- A crossbar behind a kiosk's front panel. It carries two hooks on which the panel hangs while it is screwed on.
- Datum: panel centre line and the rail's seat; mm.
- Seat: a steel frame with M4 studs at ±204, pointing back. Between them a display module lies 1.5 ahead of the seat and must not be touched.
- Hooks: each has a foot 28 high with an M4 hole, at ±138. They reach backward.
- Load: the panel weighs 11 kg, so the notch in the kiosk's body that each hook rests in pushes it up with 54 N, 58 behind the rail.
- Loaded only at assembly and service.
- Indoors; 1,000 a year.

Each hook is pushed up well behind the rail, so it mainly twists it: 54 N × 58 mm = 3.1 N m. A flat strip would also bow toward the display, only 1.5 mm away. I fold a channel, with its lips pointing back, away from the module.

The hook's foot sets the width. Between the bends it needs 28 mm flat; a channel 36 wide outside, in 1.5 mm sheet with 1.5 mm bends, gives 30. The lips are 11 high. Between hook and end stud the open section then sees about 76 MPa in shear, which galvanised DX51D stands for the minutes it hangs.

It is 424 long, 8 past each end stud. The end holes are 4.5, so the rail slips over the frame's studs. At ±138 the holes are 4.0, for studs pressed into the rail, so the hooks go on with nuts from behind and nothing needs holding in front. Laser and press brake suffice.

The part in CadQuery (millimetres):

```python
"""Display rail."""

import cadquery as cq

FIX_X = 204
SHEET, SHEET_R = 1.5, 1.5  # the thin steel and its bends
RAIL_L = 424
RAIL_W = 36
RAIL_LIP = 11
HOOK_FIX = 138
CLINCH_STUD = (4, 10)  # thread, which is also its hole, and length
CLEAR = {2: 2.4, 3: 3.4, 4: 4.5, 5: 5.5, 6: 6.6, 8: 9, 10: 11}  # ISO 273 medium
SIDES = (-1, 1)

channel = (
    cq.Workplane("XY", origin=(0, 0, SHEET))
    .box(RAIL_L, RAIL_W - 2 * SHEET, RAIL_LIP - SHEET, centered=(True, True, False))
    .edges("|X and <Z")
    .fillet(SHEET_R)
)
rail = (
    cq.Workplane("XY")
    .box(RAIL_L, RAIL_W, RAIL_LIP, centered=(True, True, False))
    .edges("|X and <Z")
    .fillet(SHEET_R + SHEET)
    .cut(channel)
)
for x, hole in ((FIX_X, CLEAR[4]), (HOOK_FIX, CLINCH_STUD[0])):
    rail = (
        rail.copyWorkplane(cq.Workplane("XY", origin=(0, 0, SHEET)))
        .pushPoints([(side * x, 0) for side in SIDES])
        .hole(hole)
    )

result = rail
```
